Design the piece on which each leg of a 63 g toy quadcopter stands, so that it lands softly and doesn't slide or scratch a table. The leg ends in a flat face 7.5 mm across with a central 2.8 mm hole through 1.1 mm of ABS; above the hole is a well 5.2 mm across, and motor leads pass 2.6 mm above the leg's end face. A tilted landing can put the whole weight, 0.62 N, on one leg. It should go in by hand and stay in; 120,000 are needed a year.

Grip and softness ask for a rubbery material, and the quantity for a moulded one: TPE.

A pad 6.6 mm across stays inside the leg's 7.5 mm face, so its edge isn't caught and peeled off. It is 1 mm thick, with the lower edge rounded 0.5 mm. Standing flat under the full 0.62 N, the pressure is only 0.62 / 25 mm² = 0.025 MPa. A tilted landing bears on the rounded edge: over about 1 mm² that makes 0.6 MPa, still well below the several MPa at which TPE tears.

The same piece fastens itself. A 2.8 mm stem fills the hole, and a barb 3.6 mm across hooks 0.4 mm behind the wall all round. The barb tapers to 2.2 mm at its tip, so it finds the hole and squeezes through under a thumb. It ends 2.3 mm above the leg's face, just under the leads.

The piece is round, so it needs no orientation, and the soft barb can be pulled out of a plain mould cavity.

The part in CadQuery (millimetres):

```python
"""Foot. z = 0 is its underside, on the table; the leg's end face lies at z = 1, and the floor of the well at z = 2.1."""

import cadquery as cq

WELL_FLOOR = 2.1
FOOT_D, FOOT_H, FOOT_STEM, FOOT_BARB = 6.6, 1.0, 2.8, 0.4

stem, barb = FOOT_STEM / 2, FOOT_STEM / 2 + FOOT_BARB
foot = (
    cq.Workplane("XZ")
    .polyline([(0, 0), (FOOT_D / 2, 0), (FOOT_D / 2, FOOT_H), (stem, FOOT_H), (stem, WELL_FLOOR), (barb, WELL_FLOOR), (barb, WELL_FLOOR + 0.3),
               (stem - 0.3, WELL_FLOOR + 1.2), (0, WELL_FLOOR + 1.2)])
    .close()
    .revolve(360, (0, 0, 0), (0, 1, 0))
    .faces("<Z").edges("%CIRCLE").fillet(0.5)
)

result = foot
```
